This plate joins the two crossed slides of a marking head. Datum: window centre, plate underside z 0.
- Above: X rail block, face at z 11, centre (−1.5, 0), M3 threads 15 (x) by 20 (y), 3.5 deep.
- Below: Y rail, 9 wide, seat at z 1, x 15.5, M3 every 20 mm; end buffers, M3, at y ±49.45.
- Y motor on top at (−3, −37.5): pilot 22, M3 on 26 square. Belt idler, M3, at (−3, 47.5), adjustable by 2 mm.
- X belt, back at y 31.45, z 14.5, clamped by M2 screws at x 0, z 9.5 and 19.5; pull 55 N.
- A fixed screw head passes over at y 23 to 29, z 8.
- M3 for a sensor (−19.5, −40) and a cable clip (−17, −16.5).
- Flat leads near (−22, 19) must not rise into the belt.
- Recoil 44 N; keep it light.

It moves with every step along x, so it is a 6 mm plate in 6061-T6, milled from both sides. The Y rail's seat is 1 mm deep and 9.1 mm wide, so it aligns the rail by its edge and leaves 5 mm of metal.

The X block is 11 mm up, but a full 11 mm plate would hit the screw head that passes at 8. So only a pad of 25 x 26 mm rises to the block, and the plate clears that head by 2 mm. The block's screw heads sink 4 mm into the underside.

An upright lug, 8 x 4 mm, takes the belt. With 55 N acting 8.5 mm over the plate it sees 468 / 42.7 = 11 MPa.

A small hood, 6 mm long and open below, keeps the leads down. The idler's hole is a slot along y for tensioning. Milling the lug and hood in one piece with the plate avoids loose brackets.

CAD program (FreeCAD, mm):

```python
"""Cross carriage."""

import math

import FreeCAD as App
import Part
from FreeCAD import Vector

UP = Vector(0, 0, 1)
DOWN = Vector(0, 0, -1)
FRONT = Vector(0, -1, 0)
clear = {2: 2.4, 3: 3.4, 4: 4.5, 5: 5.5, 6: 6.6, 8: 9}
lead_in = 0.5
y_travel = 60
overrun = 1
plate_t, rail_seat, motor_pilot, motor_sink = 6, 1, 22, 4.2
post_top = 42
beam_h = post_top
beam_half = 13
x_block = (27, 34.7, 13, (15, 20), 3.5)
y_rail, y_block = (9, 6.5, 90, 20, 5), (20, 28.9, 10, (10, 15), 3)  # MGN9C
x_rail_x, y_rail_x = -1.5, 15.5
buffer_d = 8
y_buffers = [s * (y_travel / 2 + overrun + y_block[1] / 2 + buffer_d / 2) for s in (-1, 1)]
y_motor = (35.2, 34, 26)
x_pulley = (74, 26)
y_pulley = (-3, -37.5)
y_idler = (-3, 47.5)
belt_t = 0.6
pulley_r = 4.85
belt_drop = 14.5
belt_back = pulley_r + belt_t
idler_slot = 2
jaw_size = (8, 14, 4)
jaw_screws = 10
lug_t = 4
y_sensor = (-19.5, -40)
cross_h, cross_pad = 19, 5
clip_gap = 1.25
clip_end = 9.6
clip_x = -17
cross_clip_y = -16.5
hood_y, hood_l, hood_w, hood_wall, hood_roof = 19, 6, 8, 2, 1.5  # the hood keeps the flat leads down, off the X belt and its idler


def square(at, side_x, side_y):
    return [(at[0] + i * side_x / 2, at[1] + j * side_y / 2) for i in (-1, 1) for j in (-1, 1)]


def level(spots, z):
    return [(x, y, z) for x, y in spots]


def mirrored(line):
    """A closed outline from its right half."""
    return [*line, *((-x, *rest) for x, *rest in reversed(line))]


def rail_holes(rail):
    return [(k - (rail[4] - 1) / 2) * rail[3] for k in range(rail[4])]


def holes(spots, way, d, depth, lead=0.0):
    tools = []
    for spot in spots:
        mouth = Vector(*spot)
        tools.append(Part.makeCylinder(d / 2, depth, mouth, way))
        if lead:
            tools.append(Part.makeCone(d / 2 + lead, d / 2, lead, mouth, way))
    return tools


def block(x0, x1, y0, y1, z0, z1):
    return Part.makeBox(x1 - x0, y1 - y0, z1 - z0, Vector(x0, y0, z0))


def flat(corners):
    """A face from corners (x, y, radius)."""
    points = [Vector(x, y, 0) for x, y, r in corners]
    arcs = []
    for i, (x, y, r) in enumerate(corners):
        p = points[i]
        u = (points[i - 1] - p).normalize()
        v = (points[(i + 1) % len(points)] - p).normalize()
        half = u.getAngle(v) / 2
        middle = (u + v).normalize()
        reach = r / math.tan(half)
        arcs.append((p + u * reach, p + middle * (r / math.sin(half) - r), p + v * reach))
    edges = []
    for i, arc in enumerate(arcs):
        edges.append(Part.LineSegment(arcs[i - 1][2], arc[0]).toShape())
        edges.append(Part.Arc(*arc).toShape())
    return Part.Face(Part.Wire(edges))


y_seat = (y_rail_x, 0, 125, y_rail[0] + 0.1)


def belt_deck(pulley, motor, idler, turn):
    """Holes of a motor and its idler, in a plate."""
    tools = holes([(*pulley, plate_t)], DOWN, motor_pilot + 0.05, plate_t, lead_in)
    tools += holes(level(square(pulley, motor[2], motor[2]), 0), UP, clear[3], plate_t)
    tools += holes(level(square(pulley, motor[2], motor[2]), 0), UP, 6, motor_sink)
    h, r = idler_slot / 2, 3.2 / 2
    outline = Part.Wire([
        Part.LineSegment(Vector(-h, -r, 0), Vector(h, -r, 0)).toShape(),
        Part.Arc(Vector(h, -r, 0), Vector(h + r, 0, 0), Vector(h, r, 0)).toShape(),
        Part.LineSegment(Vector(h, r, 0), Vector(-h, r, 0)).toShape(),
        Part.Arc(Vector(-h, r, 0), Vector(-h - r, 0, 0), Vector(-h, -r, 0)).toShape(),
    ])
    slot = Part.Face(outline).extrude(UP * plate_t)
    slot.rotate(Vector(0, 0, 0), UP, turn)
    slot.translate(Vector(*idler, 0))
    return tools + [slot]


cross_edge, hood_under = -18.5, plate_t + clip_gap
hood = (cross_edge - hood_w - hood_wall, cross_edge + hood_wall, hood_y - hood_l / 2, hood_y + hood_l / 2)
cross_line = [(-20.6, -55.1, 6.5), (21.5, -55.1, 6.5), (21.5, 54.5, 6), (-10, 54.5, 5), (cross_edge, 30, 8), (cross_edge, -3, 8), (clip_x - clip_end, -11, 3), (clip_x - clip_end, -42, 4)]
cross_taps = [(y_rail_x, y) for y in rail_holes(y_rail) + y_buffers] + [y_sensor, (clip_x, cross_clip_y)]
x_block_screws = square((x_rail_x, 0), *x_block[3])
cross_island = [(x, y, 3) for x, y in mirrored([(12.5, -beam_half), (12.5, beam_half)])]
x_belt_h = beam_h + plate_t - belt_drop
x_lug = (-jaw_size[0] / 2, jaw_size[0] / 2, x_pulley[1] + belt_back, x_pulley[1] + belt_back + lug_t)
x_lug_top = x_belt_h + jaw_size[1] / 2 - cross_h
x_lug_holes = [(0, x_lug[3], x_belt_h + s * jaw_screws / 2 - cross_h) for s in (-1, 1)]

cross = flat(cross_line).extrude(UP * plate_t)
island = flat(cross_island).extrude(UP * cross_pad)
island.translate(Vector(x_rail_x, 0, plate_t))
cross = cross.fuse(island)
cross = cross.fuse(block(*x_lug, plate_t, x_lug_top))
cross = cross.fuse(block(*hood, 0, hood_under + hood_roof)).removeSplitter()

cuts = [
    block(cross_edge - hood_w, cross_edge, *hood[2:], 0, hood_under),
    block(y_rail_x - y_seat[3] / 2, y_rail_x + y_seat[3] / 2, -y_seat[2] / 2, y_seat[2] / 2, 0, rail_seat),
]
cuts += belt_deck(y_pulley, y_motor, y_idler, 90)
cuts += holes(level(cross_taps, 0), UP, 3, plate_t)
cuts += holes(level(x_block_screws, 0), UP, clear[3], plate_t + cross_pad)
cuts += holes(level(x_block_screws, 0), UP, 6, 4)
cuts += holes(x_lug_holes, FRONT, clear[2], lug_t)
for tool in cuts:
    cross = cross.cut(tool)

result = cross.removeSplitter()
Part.show(result)
```
